Chassis for a dryer's controller, 320 wide, 250 deep, 60 high; 120 a year, indoors, about 3 kg. Its sides and top are a separate cover, fixed by M3 screws from above at x ±135, y 13 and 237.

Origin: middle of the lower front edge; x right, y back, z up; millimetres.

**Front (x, z):** displays 170x21 (52, 35.5); lamps 174x9 (52, 17.5), 72x9 (-78, 17.5); rocker 22x34 (-133, 30); key switch 12 (-103, 39); keypad tail 16x4 (-63.5, 35); bezel M4 (±153, 30); display-board M3 (-86, 38), (-40, 38), (145, 43), (145, 17).

**Rear:** board plugs 88x17, x 8 and -102, z 19.5; at z 30, sockets 15.5x15.5 x 142, 12x16 x 118, fuses 12 x 76 and 98.

**Floor (x, y):** board M3 at x 8±47 and -102±47, y 162 and 224; supplies M4, x 52 and -68, y 86 and 138; earths M4 (146, 160), (90, 160); shelf M4 (±135, 70), (±135, 195).

Everything mounts on three faces, so one sheet folded into floor, front and rear holds it all in register. The sides stay open for fitting and wiring, and the cover closes them. The top edges of front and rear turn inward by 20 mm; these lips take the cover's screws and stiffen both walls.

I use 5052-H32, 2 mm thick. It bends without cracking, conducts for earthing, and is soft enough for pressed-in fasteners. Boards get standoffs, supplies and earths get studs, and bezel, shelf and cover get nuts. So no screw needs a loose nut inside the case.

All openings are laser-cut in the flat blank before folding. They follow the components' sizes, with 2 mm corners at the displays and plugs; the key switch gets a 12.5 mm hole and the fuse holders 12.2. Lasering suits this volume, and a changed display or plug costs only a new cutting file.

The model, in CadQuery:

```python
"""Controller tray."""

import cadquery as cq

SIDES = (-1, 1)

CLINCH = {3: (4.2, 6.3, 1.5), 4: (5.4, 7.9, 2)}  # self-clinching nuts: hole, body, height
BEZEL_SCREW_X = 153
KEY_SWITCH, KEY_SWITCH_D, ROCKER_X, ROCKER = (-103, 9), 12, -133, (18, 30)
DISPLAY_Y = 5.5
LAMP_Y = -12.5
LAMP = (13, 9)
TAIL_AT = (-63.5, 5)
TAIL_SLOT = (16, 4)
CASE, SHEET_T, CASE_LIP, LID_SCREW_INSET = (320, 250, 60), 2, 20, (25, 13)
CASE_FEET = [(s * 135, y) for s in SIDES for y in (70, 195)]
LIGHT_OPENINGS = [(52, DISPLAY_Y, 170, 21), (52, LAMP_Y, 174, LAMP[1]), (-78, LAMP_Y, 72, LAMP[1])]
DISPLAY_POSTS = [(-86, 8), (-40, 8), (145, 13), (145, -13)]
LOGIC_BOARD_AT = (8, 202)
RELAY_BOARD_AT = (-102, 202)
MAIN_BOARD_HOLES = [(s * 47, y) for s in SIDES for y in (-40, 22)]
PLUG_WINDOW, PLUG_WINDOW_Z = (88, 17), 19.5  # the plugs reach each board's rear edge through the wall
LOGIC_SUPPLY, VALVE_SUPPLY = (40, 70, 26), (40, 91, 28)
SUPPLIES = {LOGIC_SUPPLY: (52, 112), VALVE_SUPPLY: (-68, 112)}
FUSE_X = (76, 98)
FUSE_HOLE = 12.2
INLET, OUTLET = (15.5, 15.5), (12, 16)  # Mega-Fit 2x2 and Mini-Fit 2x3, which latch against the shaking: cut-out
CASE_SOCKETS = {INLET: 142, OUTLET: 118}
CASE_EARTHS = [(146, 160), (90, 160)]


def case_tray(size):
    """Floor, front and rear of a sheet case, with lips for its cover; the origin is in the middle of its lower front edge."""
    b, length, high = size
    centered = (True, False, False)
    inside = (
        cq.Workplane("XY", origin=(0, SHEET_T, SHEET_T))
        .box(b, length - 2 * SHEET_T, high - 2 * SHEET_T, centered=centered)
        .edges("|X").fillet(SHEET_T)
    )
    opening = (
        cq.Workplane("XY", origin=(0, CASE_LIP, high - 2 * SHEET_T))
        .box(b, length - 2 * CASE_LIP, 3 * SHEET_T, centered=centered)
    )
    screws = (
        cq.Workplane("XY", origin=(0, 0, high + SHEET_T))
        .pushPoints(cover_screws(size))
        .circle(CLINCH[3][0] / 2)
        .extrude(-2 * SHEET_T)
    )
    return (
        cq.Workplane("XY")
        .box(b, length, high, centered=centered)
        .edges("|X").fillet(2 * SHEET_T)
        .cut(inside)
        .cut(opening)
        .cut(screws)
    )


def cover_screws(size):
    side, end = LID_SCREW_INSET
    return [(s * (size[0] / 2 - side), y) for s in SIDES for y in (end, size[1] - end)]


def board_posts():
    """Standoffs in the controller's tray, on its floor."""
    return [(x + a, y + b) for x, y in (LOGIC_BOARD_AT, RELAY_BOARD_AT) for a, b in MAIN_BOARD_HOLES]


def supply_studs():
    return [(x, y + s * (size[0] / 2 + 6)) for size, (x, y) in SUPPLIES.items() for s in SIDES]


floor = cq.Workplane("XY")
front = cq.Workplane("XZ", origin=(0, 0, CASE[2] / 2))
rear = cq.Workplane("XZ", origin=(0, CASE[1], CASE[2] / 2))

part = case_tray(CASE)

# Front wall
for x, y, b, high in [*LIGHT_OPENINGS, (ROCKER_X, 0, ROCKER[0] + 4, ROCKER[1] + 4)]:
    part = part.cut(front.center(x, y).rect(b, high).extrude(-SHEET_T).edges("|Y").fillet(2))
part = part.cut(front.center(*TAIL_AT).slot2D(*TAIL_SLOT).extrude(-SHEET_T))
part = part.cut(front.center(*KEY_SWITCH).circle((KEY_SWITCH_D + 0.5) / 2).extrude(-SHEET_T))
part = part.cut(front.pushPoints(DISPLAY_POSTS).circle(CLINCH[3][0] / 2).extrude(-SHEET_T))
# For the bezel's screws
part = part.cut(
    front.pushPoints([(s * BEZEL_SCREW_X, 0) for s in SIDES]).circle(CLINCH[4][0] / 2).extrude(-SHEET_T)
)

# Rear wall
for x, _ in (LOGIC_BOARD_AT, RELAY_BOARD_AT):
    window = rear.center(x, PLUG_WINDOW_Z - CASE[2] / 2).rect(*PLUG_WINDOW).extrude(SHEET_T)
    part = part.cut(window.edges("|Y").fillet(2))
for size, x in CASE_SOCKETS.items():
    part = part.cut(rear.center(x, 0).rect(*size).extrude(SHEET_T))
part = part.cut(rear.pushPoints([(x, 0) for x in FUSE_X]).circle(FUSE_HOLE / 2).extrude(SHEET_T))

# Floor
for places, d in (
    (board_posts(), CLINCH[3][0]),
    (CASE_FEET, CLINCH[4][0]),
    (CASE_EARTHS + supply_studs(), 4),
):
    part = part.cut(floor.pushPoints(places).circle(d / 2).extrude(SHEET_T))

result = part
```
